- Sits between a hot sealing shoe and the aluminium carrier that holds it, and keeps heat out of the carrier.
- The shoe runs at up to 200 °C. A trim screw on the carrier's far side is turned by hand and must stay below 65 °C.
- The shoe's face is 64 wide and 36 high. Datum: the middle of its lower edge. The carrier's face covers all of it.
- Two M4 screws clamp the joint: one 14 to the left and 31 up, the other 14 to the right and 5 up.
- The trim screw, M4, goes through the carrier in the middle, 4 up. Its end can stand 2.2 mm out of the carrier toward the shoe.
- Sealing pushes the shoe upward with up to 65 N, 21 mm in front of the joint, and so tries to tilt it.
- The shoe's position sets a 0.4 mm wide seal, so the joint must not creep.
- 300 a year.

Heat passes in proportion to contact area, but the shoe must not tilt. So the pad is a U: two legs 10 mm wide, one round each screw, joined by a 5 mm bridge at the top.

It bears on about 780 mm² of the shoe's 2,300 mm², a third; air fills the rest. The legs run the full 36 mm height, because 65 N x 21 mm = 1.4 N m tries to rock the shoe about the joint.

Mica sheet stands 200 °C under a clamped screw without the creep of a plastic. It is 3 mm thick. Each 4.5 mm hole lies in the middle of its leg and 5 mm from the leg's end, which leaves 2.75 mm of mica round it.

The U and its holes are laser cut in one pass. The bridge keeps the two legs one piece, so they can't be fitted out of line. But the holes also match with the pad turned half round, and the bridge then lies in the way of the trim screw's end. So the pad must be fitted with its bridge at the top.

The part in OpenSCAD (millimetres):

```openscad
// Insulating pad.

$fn = 96;

CLEAR_4 = 4.5;
SHOE_A = 82;
SHOE_H = [14, 50];
SHOE_SCREWS = [[68, 45], [96, 19]];
PAD_L = 38;
PAD_LEG = 10;
PAD_BRIDGE = 5;
PAD_T = 3;

// A rectangle between pairs of coordinates; its corners are rounded by r.
module span(x, y, r) {
    offset(r) offset(delta = -r)
        translate([x[0], y[0]])
            square([x[1] - x[0], y[1] - y[0]]);
}

function about(middle, size) = [middle - size / 2, middle + size / 2];

// Bears only round the screws; air parts the rest of the shoe from its carrier.
// x = 0 is the shoe's middle; y = 0 lies 14 below its lower edge.
module insulating_pad() {
    linear_extrude(PAD_T)
        difference() {
            span(about(0, PAD_L), SHOE_H, r = 1);
            span(about(0, PAD_L - 2 * PAD_LEG), [0, SHOE_H[1] - PAD_BRIDGE], r = 3);
            for (p = SHOE_SCREWS)
                translate([p[0] - SHOE_A, p[1]])
                    circle(d = CLEAR_4);
        }
}

insulating_pad();
```
